A plane's blade is held by a cap that hooks under the head of one screw. Design the screw. Datum: the bed under the blade; the screw stands square to it.

- It screws into cast iron with a 9/32-24 thread, tapped from 0.3 to 13.5 mm below the bed.
- The blade lifts off over the head, through a slot 11.1 mm wide.
- The cap drops over the head through an 11.2 mm hole, then slides until a 7.6 mm slot lies under it. A raised bead 1 mm wide runs round the slot. The cap is 3.7 mm thick there, and the bead's top is 8.7 mm above the bed.
- The screw's height sets the clamping force. It must go down another 2 mm to take up wear.
- It is set with a screwdriver 1 mm thick.
- Tension up to 1,260 N.
- Damp hands and dust; 20,000 a year.

The head must pass 11.1 mm and still hold over 7.6 mm. At 9.8 mm across it does both: it reaches 1.1 mm past the slot on each side and bears on the bead's full 1 mm.

The shank is 17.5 mm long and reaches 8.8 mm below the bed, for about 8 mm of full thread in the iron. It can go down 3 mm before the plain part meets the tapped hole, and the hole's floor is deeper still. Its first 6 mm are plain, so the cap slides along a smooth shank and not a thread.

At 1,260 N the thread's core carries about 1,260/26.8 = 47 MPa, so plain C10C is enough. It is cold headed with a rolled thread, then nickel plated against damp. The domed head is 3.3 mm high. Its slot, 1.2 mm wide and 1.8 mm deep, leaves 1.5 mm of metal beneath.

The model, in OpenSCAD:

```openscad
// Cap screw. z = 0 is the underside of the head, 8.7 mm above the bed; z points up, away from the bed.

$fn = 96;

POST_THREAD = 7.14;
SCREW_HEAD_D = 9.8;
SCREW_HEAD_H = 3.3;
SCREW_L = 17.5;
SCREW_SLOT_W = 1.2;
SCREW_SLOT_DEPTH = 1.8;

module screw_blank() {
    r = POST_THREAD / 2;
    head = SCREW_HEAD_D / 2;
    // domed top, centred on the screw axis
    rise = SCREW_HEAD_H - 1;
    dome_r = (head^2 + rise^2) / (2 * rise);
    dome_angle = asin(head / dome_r);
    steps = 24;

    rotate_extrude()
        polygon(concat(
            [
                [0, -SCREW_L],
                [r - 0.7, -SCREW_L],
                [r, 0.7 - SCREW_L],
                [r, 0],
                [head, 0],
                [head, 1]
            ],
            [
                for (i = [1:steps])
                    let (a = dome_angle * (1 - i / steps))
                    [dome_r * sin(a), SCREW_HEAD_H - dome_r * (1 - cos(a))]
            ]
        ));
}

module slot() {
    translate([0, 0, SCREW_HEAD_H])
        cube([SCREW_HEAD_D + 1, SCREW_SLOT_W, 2 * SCREW_SLOT_DEPTH], center = true);
}

difference() {
    screw_blank();
    slot();
}
```
